The sighting camera sits in a box on the robot's head, and this part is the box's roof and both its sides.

Heights are from the underside of the box's floor, lengths back from the window's front face. The floor piece is 131.6 mm wide. Its rear wall slopes, from 191 mm back at floor level to 240 mm back at 57 up. The window's top edge is 57.5 up. Inside stands a channel 132 mm wide with two M4 threads in each side, 30 up, at 51 and 79 back. On the right, a bracket's screws pass through your part into them.

Rain must run off and not in. The part carries only itself, but a shot shakes the head with about 50 g. 20 a year.

One sheet bent twice makes a U that drops over the box, with no seam on top where rain would lie. It is 1.5 mm 5052, laser-cut and powder-coated.

The width inside is 132 mm, so the sides lie flat against the channel that holds them. They reach 60 mm down, flush with the floor's underside. The roof stands 1 mm beyond the window. At the back the sides are cut on a slope that follows the rear wall and overhangs it by 2 to 3 mm, so water drips clear of the joints.

The sheet alone wouldn't keep driven rain out. The roof's underside is 58.5 up, so a slit of 1 mm would stay open over the window and one of up to 1.5 mm over the rear wall, and overhangs of 1 and 2 mm are too short to shield them. Down each side of the window and the rear wall, 0.2 mm or more would stay open too. So both top edges get a 3 mm bead of neutral-cure silicone over their full width, which the roof presses flat as the hood goes on. Once it is screwed down, the upright gaps are closed from outside with a fillet of the same silicone, in the corner under each overhang. Whoever opens the box cuts the silicone with a thin blade, and renews it when the hood goes back on.

Four 4.5 mm holes match the channel's threads. The hood weighs about 0.24 kg, so 50 g pulls with some 118 N, or 30 N a screw.

CAD program (build123d, mm):

```python
"""Camera hood. x points to the robot's left, y up and z forward. The origin is the middle of the roof's top front edge,
60 above the underside of the box's floor and 1 ahead of the window's front face."""

from build123d import *

LEFT, RIGHT = 1, -1
CAMERA_W, CAMERA_H, CAMERA_L, CAMERA_UNDERCUT = 135, 60, 243, 48
CAMERA_SHEET = 1.5
CAMERA_FIXINGS = (-52, -80)
CAMERA_SCREW_DROP = 30
CLEAR = {3: 3.4, 4: 4.5, 5: 5.5, 6: 6.6, 8: 9}


def at(origin, z_dir=(0, 0, 1), x_dir=None):
    """A place with its z axis along z_dir."""
    return Location(Plane(origin, x_dir=x_dir, z_dir=z_dir))


def profile(*corners, plane=Plane.XY):
    """A closed outline. A third number rounds that corner, or chamfers it if it is negative."""
    points = [c[:2] for c in corners]
    area = sum(a[0] * b[1] - a[1] * b[0] for a, b in zip(points, points[1:] + points[:1]))
    with BuildSketch(plane) as sketch:
        Polygon(*(points if area > 0 else points[::-1]), align=None)
        for u, v, size in (c for c in corners if len(c) == 3):
            corner = sketch.vertices().sort_by_distance((u, v, 0))[0]
            fillet(corner, size) if size > 0 else chamfer(corner, -size)
    return sketch.sketch


def strip(thickness, *corners, plane=Plane.YZ):
    """The section of a bent sheet that lies left of its corners. A third number is that bend's inside radius."""
    points = [Vector(c[:2]) for c in corners]
    lefts = [(b - a).normalized().rotate(Axis.Z, 90) for a, b in zip(points, points[1:])]
    near, far = [], []
    for corner, point, a, b in zip(corners, points, lefts[:1] + lefts, lefts + lefts[-1:]):
        other = point + (a + b) * (thickness / (1 + a.dot(b)))
        turn, inside = a.cross(b).Z, corner[2] if len(corner) == 3 else thickness
        radii = [(inside + thickness,), (inside,)][::1 if turn > 0 else -1] if abs(turn) > 1e-9 else [(), ()]
        near.append((point.X, point.Y, *radii[0]))
        far.append((other.X, other.Y, *radii[1]))
    return profile(*near, *far[::-1], plane=plane)


class Bore(BasePartObject):
    """A hole from the face down."""

    def __init__(self, diameter, depth):
        super().__init__(Solid.make_cylinder(diameter / 2, depth, Plane.XY.offset(-depth)), mode=Mode.SUBTRACT)


def camera_screws(side):
    """On one side of the camera box, facing out."""
    return [at((side * CAMERA_W / 2, -CAMERA_SCREW_DROP, z), (side, 0, 0)) for z in CAMERA_FIXINGS]


half, t = CAMERA_W / 2, CAMERA_SHEET
with BuildPart() as hood:  # silicone closes the gaps to the window and the rear wall
    extrude(strip(t, (half, -CAMERA_H), (half, 0), (-half, 0), (-half, -CAMERA_H), plane=Plane.XY), -CAMERA_L)
    extrude(profile((-2 * t - 1, -CAMERA_L), (-CAMERA_H, CAMERA_UNDERCUT - CAMERA_L), (-CAMERA_H, -CAMERA_L), plane=Plane.YZ), half, both=True, mode=Mode.SUBTRACT)
    with Locations(camera_screws(LEFT) + camera_screws(RIGHT)):
        Bore(CLEAR[4], t)

result = hood.part
```
